A driverless rack carrier has two drive wheels that rise and fall on springs. This part joins a wheel's gearbox to its vertical guide rods. Datum: the wheel axle where it crosses the gearbox's mounting face; "out" is towards the wheel.

- Gearbox: 88 mm face, 50 mm pilot 4 mm high, four M6 threads on a 74 mm circle. It is turned 20° one way on the left side and 20° the other way on the right.
- Wheel: 160 mm diameter, 40 wide, its middle 33 mm out.
- Rods: two, 16 mm, 108 mm fore and aft of the axle, 33 mm out. Each runs in a ball bush 28 mm in diameter and 70 long.
- Travel: 10 mm up and down. Rubber stops, 32 mm across, have their tops 31 mm below the axle's middle position. A spring seat of 32 mm rests on top at each rod.
- Room: a cover stands 58.5 mm out.
- Load where the tyre meets the floor: 600 N up, and 360 N level in any direction.
- 800 a year.

The wheel has to run between its own guide rods, so the part becomes a flat web behind the wheel with a lug at each end. The lugs reach 53 mm out, inside the cover, and clear the tyre by about 7 mm.

Ductile iron, sand cast flat side down, gives this shape with little machining. Both bush bores are cut in one set-up, because misaligned bores would bind on the rods. About 6 mm of iron remains beside each bush at the thinnest place, and a 3 mm ledge below stops it. The lugs end 21 mm below the axle, which leaves exactly 10 mm to the rubber stops.

The web is 10 mm thick, enough to sink the M6 heads away from the wheel. Twisting it is no concern: (600 × 33 + 360 × 80) / 2 = 24,300 N·mm on a 73 × 10 mm section gives about 11 MPa.

Eight screw holes, four for each gearbox angle, let one casting serve both sides.

The part in CadQuery (millimetres):

```python
"""Wheel carrier."""

import math
import cadquery as cq

WIDTH = 540
SIDES = (1, -1)
LEAD_IN = 0.5
LOW = 46
DRAFT = 2
STOCK = 2.5
GEARBOX_D = 88
PILOT = 50
GEARBOX_CIRCLE = 74
WHEEL_D = 160
WHEEL_X = 243
AXLE_Z = WHEEL_D / 2
CARRIER_X, CARRIER_WEB, CARRIER_LUG, CARRIER_OUT, MOTOR_TILT = 210, 10, 44, 53, 20
ROD_D = 16
ROD_Y = 108
TRAVEL = 10
BUFFER_T = 3
BUSH_D, BUSH_L, BUSH_LEDGE = 28, 70, 3
LUG_Z = LOW + BUFFER_T + TRAVEL
LUG_TOP = LUG_Z + BUSH_LEDGE + BUSH_L
CLEAR = {3: 3.4, 4: 4.5, 5: 5.5, 6: 6.6, 8: 9, 10: 11}
SUNK = 2.24  # head of a countersunk screw over its thread


def polar(r, angle):
    return r * math.cos(math.radians(angle)), r * math.sin(math.radians(angle))


def ring(circle, count, start=0):
    return [polar(circle / 2, start + 360 * k / count) for k in range(count)]


LUG_Y = (LUG_Z - AXLE_Z, LUG_TOP - AXLE_Z)
LUG_OUT, STEP_R = WHEEL_X - CARRIER_X, 2
CARRIER_HOLES = [p for tilt in (MOTOR_TILT, -MOTOR_TILT) for p in ring(GEARBOX_CIRCLE, 4, 45 + tilt)]  # for the left and the right side
BUSH_SEATS = [(s * ROD_Y, 0) for s in SIDES]


def carrier_casting():
    """The gearbox's face will be at z = 0, and y is up."""
    end, stock, nose = ROD_Y + CARRIER_LUG / 2, STOCK + 1.5, CARRIER_OUT - LUG_OUT
    low, high = LUG_Y[0] - stock, LUG_Y[1] + stock

    # the round below the gearbox runs into the lower edge with fillets
    r, blend = GEARBOX_D / 2 + 3, 12
    blend_x = math.sqrt((r + blend) ** 2 - (low - blend) ** 2)
    touch_x, touch_y = blend_x * r / (r + blend), (low - blend) * r / (r + blend)
    outline = (
        cq.Workplane("XY", origin=(0, 0, -STOCK))
        .moveTo(-end - 1, high)
        .lineTo(-end - 1, low)
        .lineTo(-blend_x, low)
        .tangentArcPoint((-touch_x, touch_y), relative=False)
        .threePointArc((0, -r), (touch_x, touch_y))
        .tangentArcPoint((blend_x, low), relative=False)
        .lineTo(end + 1, low)
        .lineTo(end + 1, high)
        .close()
        .extrude(CARRIER_OUT + 2 * STOCK, taper=DRAFT)
    )

    casting = cq.Workplane("XY").box(2 * (end + 1), 2 * GEARBOX_D, CARRIER_WEB, centered=(True, True, False))
    for s in SIDES:
        lug = [(end + 1, 0), (ROD_Y + nose, CARRIER_OUT), (ROD_Y - nose, CARRIER_OUT), (end - CARRIER_LUG, 0)]
        casting = casting.union(
            cq.Workplane("XZ", origin=(0, GEARBOX_D, 0))
            .polyline([(s * x, z) for x, z in lug])
            .close()
            .extrude(2 * GEARBOX_D)
        )
    return (
        casting.edges("|Y and >Z")
        .fillet(nose - 2)
        .edges(cq.selectors.BoxSelector((-ROD_Y, -1, CARRIER_WEB - 0.1), (ROD_Y, 1, CARRIER_WEB + 0.1)))
        .fillet(4)
        .intersect(outline)
    )


# the lugs' ends, for the spring guides and the buffers
upper = cq.Workplane("XY").box(2 * WIDTH, WIDTH, CARRIER_OUT, centered=False).translate((-WIDTH, LUG_Y[1], 0))
lower = (
    cq.Workplane("XY")
    .box(WIDTH, WIDTH, CARRIER_OUT, centered=False)
    .edges("|Z")
    .fillet(STEP_R)
    .translate((ROD_Y - CARRIER_LUG, LUG_Y[0] - WIDTH, 0))
)
carrier = carrier_casting().cut(upper).cut(lower).cut(lower.mirror("YZ"))

# the gearbox's pilot, with a lead-in
carrier = (
    carrier.copyWorkplane(cq.Workplane(cq.Plane(origin=(0, 0, 0), xDir=(1, 0, 0), normal=(0, 0, -1))))
    .pushPoints([(0, 0)])
    .cskHole(PILOT, PILOT + 2 * LEAD_IN, 90, depth=CARRIER_WEB)
)

# the gearbox's screws
carrier = (
    carrier.copyWorkplane(cq.Workplane("XY", origin=(0, 0, CARRIER_WEB)))
    .pushPoints(CARRIER_HOLES)
    .cskHole(CLEAR[6], SUNK * 6, 90, depth=CARRIER_WEB)
)

# the bushes' seats, with a lead-in, and the rods' holes
carrier = (
    carrier.copyWorkplane(cq.Workplane(cq.Plane(origin=(0, LUG_Y[1], LUG_OUT), xDir=(1, 0, 0), normal=(0, 1, 0))))
    .pushPoints(BUSH_SEATS)
    .cskHole(BUSH_D, BUSH_D + 2 * LEAD_IN, 90, depth=BUSH_L)
    .pushPoints(BUSH_SEATS)
    .hole(ROD_D + 2, LUG_TOP)
)

result = carrier
```
